Six stacks of loose carbon strips form the back spring of a wearable lifting aid. Their upper ends need a housing that keeps them together while they slide on each other.

1. Datum: the strips' ends at rest (y = 0, up positive), the stacks' front face (z = 0, rear positive), and the middle stack gap (x = 0).
2. Stacks are 11.1 mm wide at 16 mm pitch, with seven strips of 1.8 mm. Leave depth for eight.
3. A separate lid closes the front at z = 0 and pins the front strips. Seven M3 screws join it at x = 0, ±16, ±32 and ±48, y = -2.5, with their heads at the rear.
4. A full forward bow draws the rear strips down by 14.1 mm. A backward bow of 15° pushes them up by 2.8 mm.
5. A flat comb fills the unused depth. Its back crosses all stacks above the screws.
6. Ten a year.

The sliding strips set the height. Each pocket holds them over 17 mm, so 2.9 mm is still inside at full bow, and 3 mm of room above takes the backward bow. With a 2 mm roof the cap is 22 mm high.

Pockets are 11.5 mm wide and 14.8 mm deep: eight strips and 0.4 mm of play. The lid seats on the rim and on the ribs between the pockets, so tightening the screws does not pinch the strips. The ribs are 4.5 mm wide and stop 12.5 mm above the open edge. Above them one space runs across all the stacks, for the screws and the comb's back.

The mouths flare by 1 mm at 45°, so that a strip is not bent over a sharp edge. I print the cap from PA12 powder: the ribbed pockets come out in one piece, and no mould is needed.

The part in build123d (millimetres):

```python
"""Top cap."""

from build123d import *

BEAM_T = 1.8
BEAM_W = 11.1
MOST_BEAMS = 8
BACK_PITCH = 16
BACK_STACKS = [(i - 2.5) * BACK_PITCH for i in range(6)]
BACK_GAPS = [(i - 3) * BACK_PITCH for i in range(7)]
THREAD = {3: (0.5, 2.5, 3.4), 4: (0.7, 3.3, 4.5), 5: (0.8, 4.2, 5.5)}
BUTTON_HEAD = {3: (5.7, 1.65, 2), 4: (7.6, 2.2, 2.5), 5: (9.5, 2.75, 3)}  # ISO 7380
NUT = {3: (5.5, 2.4), 4: (7, 3.2)}  # ISO 4032: flats, height
CAP_H, CAP_LID, CAP_REAR, CAP_R, CAP_SCREW_Y, CAP_SINK = 22, 5, 18.5, 3, 14.5, 1.5
TOP_CAP_W = 108
CAP_ROOF, CAP_END_ROOM, CAP_RIB, CAP_PLAY, CAP_MOUTH = 2, 3, 12.5, 0.4, 1  # the end room takes a backward bow of 16 degrees
CAP_ENTRY = CAP_H - CAP_ROOF - CAP_END_ROOM  # the rear beam draws back 9.4 at the rated pull, and 14.1 at full bow
CAP_ROOM = MOST_BEAMS * BEAM_T + CAP_PLAY
BELOW, ABOVE = (Align.CENTER, Align.CENTER, Align.MAX), (Align.CENTER, Align.CENTER, Align.MIN)


def on(points, z):
    return Locations(*[(x, y, z) for x, y in points])


def cap_blank(width, gaps):
    """Body and lid as one, with the screws' holes. y = 0 is the open side, and they part at z = 0."""
    screws = [(x, CAP_SCREW_Y) for x in gaps]
    with BuildPart() as cap:
        with Locations((0, CAP_H / 2, CAP_REAR)):
            Box(width, CAP_H, CAP_REAR + CAP_LID, align=BELOW)
        fillet(cap.edges().filter_by(Axis.Y) + cap.edges().group_by(Axis.Y)[-1], CAP_R)
        with on(screws, CAP_REAR):
            CounterBoreHole(THREAD[3][2] / 2, BUTTON_HEAD[3][0] / 2 + 0.25, CAP_SINK)
        with BuildSketch(Plane.XY.offset(-CAP_LID)):
            with on(screws, 0):
                RegularPolygon(NUT[3][0] / 2 + 0.15, 6, major_radius=False)
        extrude(amount=NUT[3][1] + 0.3, mode=Mode.SUBTRACT)
    return cap.part


width = TOP_CAP_W
stacks = BACK_STACKS
gaps = BACK_GAPS

wide = BEAM_W + CAP_PLAY
with BuildPart() as cap:
    add(cap_blank(width, gaps))
    split(bisect_by=Plane.XY)
    with Locations((0, (CAP_RIB + CAP_H - CAP_ROOF) / 2)):
        Box(2 * gaps[-1] + 4, CAP_H - CAP_ROOF - CAP_RIB, CAP_ROOM, align=ABOVE, mode=Mode.SUBTRACT)
    for x in stacks:
        with Locations((x, 0)):
            Box(wide, 2 * CAP_ENTRY, CAP_ROOM, align=ABOVE, mode=Mode.SUBTRACT)
        with BuildSketch(Plane.XZ):
            with Locations((x, 0)):
                Rectangle(wide + 2 * CAP_MOUTH, 2 * (CAP_ROOM + CAP_MOUTH))
        extrude(amount=-CAP_MOUTH, taper=45, mode=Mode.SUBTRACT)

result = cap.part
```
